The skid of a diesel generator set needs a floor that catches leaked fuel and oil. It closes the room between two upright steel webs, 822 mm apart, and two end plates whose inner faces are 1,380 mm apart at floor level. From the middle of that room, a fuel tank covers −390 to 450 mm lengthwise and ±280 across; full, it weighs about 70 kg and rests on the floor. All 48 litres of fuel may stand on the free area, some 72 mm deep. A drain boss of 36 mm, tapped M16 x 1.5, is joined below the floor, outside the tank's area, where a hand can reach its plug from the end of the skid. 200 are needed a year.

The floor has to be tight, weldable to its neighbours and light. Fuel 72 mm deep presses with only 0.6 kPa, and the tank is a stiff box that spreads its own weight. So 2 mm of S235 is enough, at about 18 kg; 4 mm would double that.

It is one flat blank of 1,380 x 822, cut by laser. It has no folded rim, because the webs and end plates are the walls and a weld all round makes the joint tight. One piece also means no seam in the middle, under the tank, where nobody could repair it.

The only opening is the drain, 20 mm across, so that its edge stays clear of the M16 thread in the boss below. It lies on the centre line, 90 mm from one end: outside the tank, and within reach from that end.

The model, in build123d:

```python
"""Drip floor."""

from math import acos, sin, tan
from build123d import *

ADD = Mode.ADD
CUT = Mode.SUBTRACT
SKID_L = 1500
SKID_T = 4
UNDERCUT = 60
WEB_Y = 415
FLOOR_Z, FLOOR_T = 50, 2
FLOOR_DRAIN_AT = (-600, 0)
TANK_PORT_D = 20
WAYS = {"+X": (1, 0, 0), "-X": (-1, 0, 0), "+Y": (0, 1, 0), "-Y": (0, -1, 0), "+Z": (0, 0, 1), "-Z": (0, 0, -1)}


def across(axis, level):
    return {"X": Plane.YZ.offset(level), "Y": Plane.XZ.offset(-level), "Z": Plane.XY.offset(level)}[axis]


def rounded_path(points, radii, closed):
    """Straight lines through the points, with an arc at each corner that has a radius."""
    points, stations, edges = [Vector(*p) for p in points], [], []
    for k, (p, r) in enumerate(zip(points, radii)):
        if not r:
            stations.append([p])
            continue
        a, b = (points[k - 1] - p).normalized(), (points[(k + 1) % len(points)] - p).normalized()
        half = acos(a.dot(b)) / 2
        stations.append([p + a * (r / tan(half)), p + (a + b).normalized() * (r / sin(half) - r), p + b * (r / tan(half))])
    for k, station in enumerate(stations):
        onward = stations[(k + 1) % len(stations)][0]
        if len(station) == 3:
            edges.append(Edge.make_three_point_arc(*station))
        if (closed or k + 1 < len(stations)) and (onward - station[-1]).length > 1e-6:
            edges.append(Edge.make_line(station[-1], onward))
    return Wire(edges)


def outline(*points):
    """A closed sketch through (u, v) or (u, v, corner radius)."""
    return Face(rounded_path([p[:2] for p in points], [p[2] if len(p) > 2 else 0 for p in points], True))


def rect(u0, u1, v0, v1, r=0):
    return outline((u0, v0, r), (u1, v0, r), (u1, v1, r), (u0, v1, r))


def pad(w, h, r=0, at=(0, 0)):
    return rect(at[0] - w / 2, at[0] + w / 2, at[1] - h / 2, at[1] + h / 2, r)


def disc(d, at=(0, 0)):
    return Face(Wire.make_circle(d / 2, Plane((*at, 0))))


def prism(axis, start, end, *sketches, mode=ADD):
    extrude([across(axis, min(start, end)) * sketch for sketch in sketches], abs(end - start), dir=WAYS["+" + axis], mode=mode)


def holes(axis, start, end, d, spots=((0, 0),)):
    prism(axis, start, end, *[disc(d, spot) for spot in spots], mode=CUT)


with BuildPart() as floor:
    prism("Z", FLOOR_Z - FLOOR_T, FLOOR_Z, pad(SKID_L - 2 * UNDERCUT, 2 * (WEB_Y - SKID_T)))
    holes("Z", FLOOR_Z - FLOOR_T, FLOOR_Z, TANK_PORT_D, [FLOOR_DRAIN_AT])

result = floor.part
```
